A small underwater vehicle hangs on a sealed frame of plastic pipe, whose trapped air is its main float. This part is the short bar between two tees at the frame's ends.

- Tees: ABS, centres 120 mm apart on one line. Their facing sockets have a 26.8 mm bore, are 19.5 mm deep and stop 14 mm from the tee's centre.
- The joints must be permanent and watertight at 5 m in pool water.
- Worst load: 100 N across the bar near its middle, when the vehicle is hauled in. Assume simple supports 270 mm apart.
- The frame must stay light for the water it displaces.
- Four are needed a year.

The sockets are ABS, so ABS pipe lets solvent cement weld and seal the joint in one step. Standard ¾ inch pipe, 26.7 mm outside, leaves 0.1 mm for the cement.

The length follows from the stops: 120 - 2 x 14 = 92 mm. Both ends then bottom, and the tees come to their spacing without measuring.

The wall is 2.5 mm. Its section modulus is 1,053 mm³, so the haul gives 100 x 270 / 4 / 1,053 = 6.4 MPa, far below what ABS bears. A thicker wall would only add weight and take away air.

The bar is sawn and faced square. A 0.8 mm chamfer on each outer edge leads it into the socket, so that the edge doesn't scrape the cement off.

CAD program (OpenSCAD, mm):

```openscad
// Crossbar.

$fn = 96;

pipe_d = 26.7;
pipe_wall = 2.5;  // wall and lead-in
pipe_lead = 0.8;
tee_stop = 14;
post_x = 60;
crossbar_l = 2 * (post_x - tee_stop);

module pipe(length, diameter, wall, lead) {
    r = diameter / 2;
    rotate_extrude()
        polygon([
            [r - wall, 0],
            [r - lead, 0],
            [r, lead],
            [r, length - lead],
            [r - lead, length],
            [r - wall, length]
        ]);
}

pipe(crossbar_l, pipe_d, pipe_wall, pipe_lead);
```
